Design the body of a hollow crank that swings a patient's fingers and houses the gears that fold its lever. Datum: the shaft's axis, x toward the lever's pivot, heights from the face of a fixed collar behind the crank.

Gears, with tip diameters: fixed sun 24 at x 0; idlers 20 at x 20 and 38; wheel 44 at x 68; all within heights 5.8 to 13.2. The lever's wheel, 45, is at x 98, heights 14.5 to 23.9. The sun enters from behind. The gears turn on 8 mm axles with 10 mm heads, pressed in from behind.

A keyed hub, 36 mm wide and reaching to x 46, lies from 13.5 up and passes the torque on through its flat sides, which fit the case with 0.05 mm play. A 4 mm cross pin at x 20, height 20.5, keeps the case on the hub. The lever, 27 mm wide, lies at 25.2 to 32.2 and swings from 72° to 101° off the crank's line. A cover closes the case at 32.5; its screws go into the axles. For setting the gears, a 3 mm pin comes through the lever's wheel into the floor at x 113.6, 3.6 mm off the crank's line on the side away from the lever. No gap may admit a fingertip. Torque is 4.5 N m at worst. 300 a year.

Five gear positions must agree, so I mill the case from one 6061 block and bore all the axle holes in one setting. It is light too, which matters because the motor lifts it on every stroke.

The outline is a slot shape, 148 x 50 mm and 32 mm deep. Round the two large wheels the wall is 2.1 mm. It can be that thin because the cover's screws go into the axles and need no bosses. The floor is 5 mm thick and grips the pressed axles; shallow recesses behind sink their heads.

A narrow channel, 26 mm wide, holds sun and idlers. Above it a 36 mm wide ledge seats the hub, whose cross pin runs in a reamed 4 mm hole. A 25 mm hole in the back lets the sun in.

The lever's window is 7.6 mm high, which leaves 0.3 mm on each side of the lever and keeps fingertips out. A 3 mm hole in the floor takes a setting pin that times the gears.

The part in build123d (millimetres):

```python
"""Crank case. The collar's face, from which the brief counts heights, is at z = 7.5."""

import math
from build123d import *

LEAD_IN = 0.4
DOWEL_TIGHT = 3.98
CRANK_L = 98
CRANK_R = 25
CRANK_BACK = 8
COVER_Z = 40
CRANK_FLOOR = 13
LEDGE_Z = 21
HUB_R = 18
CRANK_WALL = 2.1
MODULE = 1
SUN = 22
IDLER = 18
WHEEL = 42
IDLER_X = [MODULE * (SUN + IDLER) / 2, MODULE * (SUN + 3 * IDLER) / 2]
PINION_X = IDLER_X[1] + MODULE * (IDLER + WHEEL) / 2
SETTING_R = 16
SETTING_PIN = 3
AXLE_D = 8
AXLE_HEAD = (10, 1)
SUN_HOLE = 26
CROSS_PIN_Z = 28
LEVER_W = 27
LEVER_Z = 32.7
LEVER_ANGLE = 77
LEVER_SWING = (70, 110)
WINDOW_Z = LEVER_Z - 0.3


def polar(r, degrees):
    return r * math.cos(math.radians(degrees)), r * math.sin(math.radians(degrees))


def facing(at, way):
    """A place whose z points along way."""
    return Plane(at, z_dir=way).location


def stadium(start, end, radius):
    """Round at both ends, with its centres on x."""
    with BuildSketch() as sketch, Locations(((start + end) / 2, 0)):
        SlotCenterToCenter(end - start, 2 * radius)
    return sketch.sketch


def seat(d, depth):
    """A fitting bore with its lead-in."""
    Cylinder(d / 2, depth, align=DOWN, mode=Mode.SUBTRACT)
    Cone(d / 2, d / 2 + LEAD_IN, LEAD_IN, align=DOWN, mode=Mode.SUBTRACT)


DOWN = (Align.CENTER, Align.CENTER, Align.MAX)
FLIP = Rot(180, 0, 0)
AXLES = [IDLER_X[1], PINION_X, CRANK_L]
SETTING_AT = Pos(CRANK_L, 0) * Rot(0, 0, LEVER_ANGLE) * Pos(0, -SETTING_R)


def crank_outline():
    return stadium(0, CRANK_L, CRANK_R)


def crank_pocket(half_width):
    """The room for the two wheels, and a channel of that half width back to the shaft."""
    return stadium(0, PINION_X, half_width) + stadium(PINION_X, CRANK_L, CRANK_R - CRANK_WALL)


def lever_window():
    low, high = LEVER_SWING
    corners = [Vector(*polar(LEVER_W / 2, a + side * 90)) + Vector(*polar(reach, a)) for a, side, reach in ((low, -1, 0), (low, -1, 48), (high, 1, 48), (high, 1, 0))]
    return Pos(CRANK_L, 0) * Face(Wire.make_polygon(corners))


with BuildPart() as part:
    extrude(Pos(0, 0, CRANK_BACK) * crank_outline(), COVER_Z - CRANK_BACK)
    for room, z in ((crank_pocket(SUN_HOLE / 2), CRANK_FLOOR), (crank_pocket(HUB_R), LEDGE_Z), (lever_window(), WINDOW_Z)):
        extrude(Pos(0, 0, z) * room, COVER_Z - z, (0, 0, 1), mode=Mode.SUBTRACT)
    with Locations(Pos(0, 0, CRANK_BACK) * FLIP):
        seat(SUN_HOLE - 1, CRANK_FLOOR - CRANK_BACK)
    with Locations(SETTING_AT * Pos(0, 0, CRANK_FLOOR)):
        Hole(SETTING_PIN / 2, SETTING_PIN)
    with Locations(*[Pos(x, 0, CRANK_BACK) * FLIP for x in (IDLER_X[0], *AXLES)]):
        Hole(AXLE_D / 2, CRANK_FLOOR - CRANK_BACK)
        Hole(AXLE_HEAD[0] / 2 + 0.5, AXLE_HEAD[1])
    with Locations(facing((IDLER_X[0], 0, CROSS_PIN_Z), (0, 1, 0))):
        Hole(DOWEL_TIGHT / 2)

result = part.part
```
